- Four of these hold a caster plate above the floor plate of a 45 kg indoor robot, so 200 a year.
- Below: a 6 mm steel plate, top face 44 mm above the floor, with a 6.6 mm hole for an M6 x 16 screw from underneath.
- Above: a second 6 mm plate, underside 107 mm above the floor, with the same hole and screw from on top.
- The pillars stand in two rows, 64 mm apart fore and aft. The casters touch the floor up to 43 mm behind the rear row.
- Worst load: the robot rocked back with all 441 N on its casters.
- Nearest obstacle: a swivelling caster passes 18 mm from the pillar's axis.

The two plates fix the length at 107 - 44 = 63 mm. Rocked back, the casters push up 43 mm behind the rear row, so that row takes 441 x 107/64 = 737 N, or 369 N per pillar. The load is a pull, so both ends need a real thread and not just a locating spigot.

I use 16 mm round aluminium bar, faced to length and tapped M6 at both ends. Round the tapped hole 173 mm² remain, which makes 2 MPa. The diameter is there for a broad, square foot, and it still leaves 10 mm to the caster.

The holes are 15 mm deep. The screws enter 10 mm, so they clamp before they bottom. A 0.5 mm chamfer at each end keeps burrs off the seating faces. Both ends are alike, so a pillar cannot be fitted upside down.

The part in build123d (millimetres):

```python
"""Bridge pillar."""

from functools import cache
from build123d import *

CHASSIS_Z = 38
CHASSIS_T = 6
FLOOR = CHASSIS_Z + CHASSIS_T
CASTER_H = 107
POST_D = 16
UP = (0, 0, 1)
DOWN = (0, 0, -1)
HANGING = (Align.CENTER, Align.CENTER, Align.MAX)
CUT = Mode.SUBTRACT
SIDE = Plane.XZ  # sketches in x and z


def facing(point, way=UP):
    """A place whose z points that way."""
    return Plane(point, z_dir=way).location


def section(*points):
    """Half the section of a round piece about z: (diameter, z) or (diameter, z, chamfer)."""
    with BuildSketch(SIDE) as shape:
        Polygon(*[(p[0] / 2, p[1]) for p in points], align=None)
        for p in points:
            if len(p) > 2:
                chamfer(vertices().sort_by_distance((p[0] / 2, p[1]))[0], p[2])
    return shape.sketch


def bore(diameter, depth, places):
    """Holes in the part at hand, down from each place."""
    with Locations(*places):
        Cylinder(diameter / 2, depth, align=HANGING, mode=CUT)


@cache
def make_post(top):
    """Stands on the floor plate and holds the caster plate, whose underside is at top above the floor. z = 0 is the pillar's foot, 44 above the floor."""
    length = top - FLOOR
    with BuildPart() as part:
        revolve(section((0, 0), (POST_D, 0, 0.5), (POST_D, length, 0.5), (0, length)), Axis.Z)
        bore(6, 15, [facing((0, 0, 0), DOWN), Pos(0, 0, length)])
    return part.part


result = make_post(CASTER_H)
```
